- This lever turns a lift crank: a hydraulic cylinder pushes a cross bar, and the lever passes the push to the crank's hub. One sits at each end of the bar.
- Datum: the hub's axis, and distances along it from the hub's inboard end.
- Hub: tube of 40 mm outside diameter, 102 long.
- Cross bar: parallel to the hub, 100 mm from its axis. Its end is 11.94 mm in diameter and 9 long, starting from a shoulder at 72.3, then an M10 thread with washer and nut.
- Neighbours on the axis: the cylinder's eye ends at 71.8, a lift arm begins at 91.8.
- Load: 2.1 kN from the cylinder at up to 95 mm from the hub's axis; 2.7 kN at 42 mm when the machine rests on its deck.
- Outdoors, washed often. 600 a year.

A flat plate is enough, since the push lies close to its plane. I cut it by laser from 10 mm S235, which welds readily to the hub. Ten is also 1 mm more than the bar's plain end, so the nut clamps the plate against the shoulder and not the bar against itself.

The outline tapers from a 27 mm radius round the hub to 15 mm round the bar. The hub hole is 40.3, a slip fit for welding, with nearly 7 mm of plate round it. Beside the hub the plate is about 50 wide: 2100 N x 80 mm over 10 x 50² / 6 gives 40 MPa, far below yield. At the bar, whose plain end is 9 long, 2700 / (12 x 9) = 25 MPa of bearing pressure.

The program draws the 12 mm hole finished, but the laser cuts it at 11 mm. After welding it is drilled to 11.8 and reamed to 12, in line with the lever at the other end. Weld shrinkage would otherwise bind the bar.

CAD program (CadQuery, mm):

```python
"""Front lever, about the hub's axis, with x toward the cross bar. z = 0 is its inboard face, 72.3 from the hub's inboard end."""

import math
import cadquery as cq

LEVER_L = 100
LINK_T = 10
CRANK_HUB_D = 40
CRANK_BOSS_R = 27
PIN_D = 12


def polar(r, angle, centre=(0, 0)):
    return centre[0] + r * math.cos(math.radians(angle)), centre[1] + r * math.sin(math.radians(angle))


length = LEVER_L
hole = PIN_D
tip = 15

slope = math.degrees(math.acos((CRANK_BOSS_R - tip) / length))
result = (
    cq.Workplane("XY")
    .moveTo(*polar(CRANK_BOSS_R, slope))
    .threePointArc((-CRANK_BOSS_R, 0), polar(CRANK_BOSS_R, -slope))
    .lineTo(*polar(tip, -slope, (length, 0)))
    .threePointArc((length + tip, 0), polar(tip, slope, (length, 0)))
    .close()
    .extrude(LINK_T)
    .faces(">Z")
    .workplane(origin=(0, 0, 0))
    .pushPoints([(0, 0)])
    .hole(CRANK_HUB_D + 0.3)
    .pushPoints([(length, 0)])
    .hole(hole)
)
```
